- Purpose: the knob with which an owner sets a robotic mower's cutting height, by hand and without tools.
- Datum: its axis, and the top of the hub that it turns (0, up positive).
- Hub: acetal, with a hexagon socket, 11.24 mm across flats and 14.3 mm deep, one corner filled in. Below it a 10 mm bore, which narrows to 9.8 mm at -23.9, has two opposite windows, 5.3 mm wide, from -23.9 to -27.8; one is under the filled corner.
- The knob must show a direction, a quarter turn anticlockwise from that corner, seen from above.
- Round it: a scale ring with a 52.8 mm hole, top at +2, in a recess that widens to 96 mm at +10. Nothing may stand above +10.
- Torque: 0.3 N m in use, 2.5 N m if someone forces it against its stop.
- It must pull off for service. Sun and rain. 100,000 a year.

At 2.5 N m the hand pushes with about 53 N at each end of a 47 mm bar, and the stem has to pass that on. I mould plate, bar, stem and hooks as one piece of ASA, which stands the sun.

The plate is 52 mm across and fills the scale's hole with 0.4 mm to spare. A bar 10 mm wide stands on it up to +9.8, with a fine groove at one end as the pointer. The bar is cored from below, which leaves 2 mm at its top.

The stem is a hexagon 11 mm across flats and 14 mm long, at about 10 MPa under the full torque. One corner is cut off, so it fits one way only.

Two hooks, 13 mm long and 1.5 mm thick, reach down into the windows. Their barbs stand 0.4 mm beyond the bore, so they bend in by about 0.44 mm on the way. Because they are curved in section, that is about 1.2 % strain outside, and 1.7 % at their inner edges, which are only squeezed. ASA bears only about 1.4 % when it is bent repeatedly, and barbs of 0.6 mm would take it to about 1.9 % outside and 2.7 % at the inner edges. The catching faces slope by 45°. At about 11° they would lock as soon as friction passed 0.19, and dry plastics rub at about 0.2 to 0.3, so the knob couldn't be counted on to pull off. At 45° a pull of roughly 20 N should free it, which has to be tested. The faces meet the windows' upper edges once the knob has risen by about 0.15 mm, so the bar stays under +10 even then.

The model, in build123d:

```python
"""Dial. Its axis is the z axis; the top of the hub, 0 in the brief, lies at z = 275. The stem's cut corner points to +x."""

import math
from build123d import *

DRAFT = 1.0
CORE_DRAFT = 0.55
WALL = 2.5
FAR = 400  # beyond any piece
DOME_TOP = 285
KNOB_R = 26
RECESS_Z = 274.5
DIAL_BAR = (47, 10)
DIAL_STEM, HUB_BORE = (11, 14), 10  # hexagon: across flats, length
DIAL_HOOK, DIAL_BARB = (4.5, 1.5, 13), (0.4, 3)  # two hooks under it snap into windows of the hub: width, thickness, length; catch, height


def lean(depth, angle=DRAFT):
    """What a drafted face loses over its depth."""
    return abs(depth) * math.tan(math.radians(angle))


def around(r, count, start=0, at=(0, 0)):
    turns = [math.radians(start + 360 * k / count) for k in range(count)]
    return [(at[0] + r * math.cos(a), at[1] + r * math.sin(a)) for a in turns]


def outline(points, corner=0, plane=Plane.XY):
    """A polygon on a plane; corner is one radius, or one for each point."""
    face = Face(Wire.make_polygon([(*p, 0) for p in points]))
    for point, r in zip(points, corner if isinstance(corner, (list, tuple)) else [corner] * len(points)):
        if r:
            face = face.fillet_2d(r, [face.vertices().sort_by_distance((*point, 0))[0]])
    return plane * face


def oblong(size, z=0, at=(0, 0), grow=0):
    """A rectangle (width, length, corner) with round corners, at height z."""
    w, l = size[0] / 2 + grow, size[1] / 2 + grow
    return Pos(*at[:2], z) * outline([(-w, -l), (w, -l), (w, l), (-w, l)], max(size[2] + grow, 0.3))


def stack(*faces):
    """A solid that runs straight from each outline to the next."""
    return Solid.make_loft([f.outer_wire() for f in faces], ruled=True)


def slab(size, z0, z1, at=(0, 0), grow=0, draft=DRAFT):
    """An oblong block that has its size at z0 and narrows toward z1."""
    return stack(oblong(size, z0, at, grow), oblong(size, z1, at, grow - lean(z1 - z0, draft)))


def peg(d, z0, z1, at=(0, 0), draft=CORE_DRAFT):
    """A round boss or hole that is d across at z0 and narrows toward z1."""
    plane = Plane((*at[:2], z0), z_dir=(0, 0, z1 - z0), x_dir=(1, 0, 0))
    if not draft:
        return Solid.make_cylinder(d / 2, abs(z1 - z0), plane)
    return Solid.make_cone(d / 2, d / 2 - lean(z1 - z0, draft), abs(z1 - z0), plane)


def block(x, y, z):
    return Solid.make_box(x[1] - x[0], y[1] - y[0], z[1] - z[0], Plane((x[0], y[0], z[0])))


def section(points):
    """A half section (r, z) to revolve about z."""
    return outline(points, plane=Plane.XZ)


def spun(points, at=(0, 0)):
    return Pos(*at) * Solid.revolve(section(points), 360, Axis.Z)


def across(points, corner=0, x=(-FAR, FAR)):
    """A side view (y, z) drawn out across the mower."""
    return Solid.extrude(outline(points, corner, Plane.YZ.offset(x[0])), (x[1] - x[0], 0, 0))


HUB_TOP = RECESS_Z + 0.5
DIAL_STEM_END = HUB_TOP - DIAL_STEM[1]


def dial_stem(end, grow=0):
    """A hexagon that hangs from the dial, with one corner cut off so that it goes in one way only."""
    def cut(z):
        half = DIAL_STEM[0] / 2 + grow - lean(HUB_TOP - z, CORE_DRAFT)
        key = half * (2 - math.sqrt(3))
        return outline([(half, key), *around(2 * half / math.sqrt(3), 6)[1:], (half, -key)], plane=Plane.XY.offset(z))

    return stack(cut(HUB_TOP), cut(end))


BARB_TOP = DIAL_STEM_END - DIAL_HOOK[2] + DIAL_BARB[1]


def dial_hooks():
    """Their catching faces slope by 45 degrees, so that a pull frees them."""
    (width, thick, length), catch, r = DIAL_HOOK, DIAL_BARB[0], HUB_BORE / 2 - 0.3
    tip, barb = DIAL_STEM_END - length, HUB_BORE / 2 - 0.1 + catch
    ring = spun([(r - thick, DIAL_STEM_END + 1), (r - thick + 0.15, tip), (r - 0.3, tip), (barb, BARB_TOP - 0.8), (barb, BARB_TOP + 0.15 - (barb - r)), (r, BARB_TOP + 0.15), (r, DIAL_STEM_END + 1)])
    return ring & across([(-width / 2, tip), (width / 2, tip), (width / 2 + 0.15, DIAL_STEM_END + 1), (-width / 2 - 0.15, DIAL_STEM_END + 1)])


length, width = DIAL_BAR
top, bar = HUB_TOP + WALL, (width, length, 3)
with BuildPart() as dial:
    add(peg(2 * KNOB_R, HUB_TOP, top, draft=5))
    add(slab(bar, top, DOME_TOP - 0.2, draft=4))
    chamfer(dial.edges().group_by(Axis.Z)[-1], 0.8)
    add(block((-0.6, 0.6), (length / 2 - 15, length / 2 - 3), (DOME_TOP - 0.6, DOME_TOP)), mode=Mode.SUBTRACT)  # the pointer
    add([slab((width - 4, length / 2 - 9, 2), HUB_TOP, DOME_TOP - 2.2, (0, way * (length / 4 + 2.5)), draft=3) for way in (1, -1)], mode=Mode.SUBTRACT)
    add([dial_stem(DIAL_STEM_END), dial_hooks()])
    add(peg(3.6, DIAL_STEM_END, DOME_TOP - 2.2), mode=Mode.SUBTRACT)

result = dial.part
```
